All power electronics of a mobile robot should come out of its hull as one unit. Design the carrier; 20 a year.

Datum: the middle of four steel tabs with M5 threads at ±100 lengthwise and ±87 across. The carrier lies on them. It enters through an opening 196 mm wide. Lengthwise there is room from −157 to +153, and 62 mm of height above the tabs.

It carries these modules (length × width, then the spacing of their two M3 screws): 90 × 66, 98; 66 × 52, 74; 50 × 40, 58; 60 × 44, 68; 64 × 30, 72; 40 × 24, 48; 40 × 18, 48. Their ears are 3 thick and add 8 at each end; the screws are 6 long. A 120 × 90 circuit board stands on four M3 studs, 110 × 80 apart. You choose the arrangement. Two motor drivers give off heat, which must reach the steel hull, since the hull is sealed.

With no air exchange, the drivers cool through whatever they stand on. That rules out plastic and makes a plain aluminium plate the obvious carrier: it spreads the heat and passes it on at the four tabs. I use 5052 sheet, laser cut and tapped, with no folds.

The plate is 272 × 190 mm, so it drops through the 196 mm opening with 3 mm to spare on each side and stays inside the room lengthwise. The 3 mm thickness comes from the screws: a 6 mm screw through a 3 mm ear uses the full thread and doesn't stick out below.

Eighteen M3 threads take the board's studs and the seven modules, and four 5.5 mm holes meet the tabs. The larger driver sits in one rear corner with the board ahead of it on the same side; the smaller modules fill the other side. The corners are rounded to 6 mm, so they don't catch when the plate is lowered.

The model, in build123d:

```python
"""Electronics tray. x counts toward the rear from midway between the robot's axles, so the middle of the four tabs is at x = 200, y = 0. The underside, which lies on the tabs, is z = 0."""

from build123d import *

CLEAR = {3: 3.4, 4: 4.5, 5: 5.5, 6: 6.6, 8: 9, 10: 11}


def grid(xs, ys):
    return [(x, y) for x in xs for y in ys]


def around(centre, points):
    return [(centre[0] + x, centre[1] + y) for x, y in points]


TRAY_X = 200
TRAY_L = 272
TRAY_W = 190
TRAY_T = 3
TRAY_SCREWS = grid((100, 300), (-87, 87))
BOARD_AT = (132, -32)
BOARD_HOLES = grid((-55, 55), (-40, 40))
EAR_W = 8
MODULES = {  # x, y, length, width, height; each has a screw in an ear at both ends
    "Travel driver": (262, -44, 90, 66, 24),
    "Actuator driver": (110, 52, 66, 52, 20),
    "Contactor": (295, 22, 50, 40, 44),
    "Converter": (198, 58, 60, 44, 22),
    "Radio": (288, 62, 64, 30, 20),
    "Fuse holder": (230, 10, 40, 24, 26),
    "Fuse block": (173, 24, 40, 18, 22)}


def holes(diameter, places):
    with Locations(*places):
        Hole(diameter / 2)


def module_screws(name):
    x, y, length = MODULES[name][:3]
    return grid((x - (length + EAR_W) / 2, x + (length + EAR_W) / 2), (y,))


with BuildPart() as tray:
    with BuildSketch():
        with Locations((TRAY_X, 0)):
            RectangleRounded(TRAY_L, TRAY_W, 6)
    extrude(amount=TRAY_T)
    holes(CLEAR[5], TRAY_SCREWS)
    holes(3, around(BOARD_AT, BOARD_HOLES) + [screw for name in MODULES for screw in module_screws(name)])

result = tray.part
```
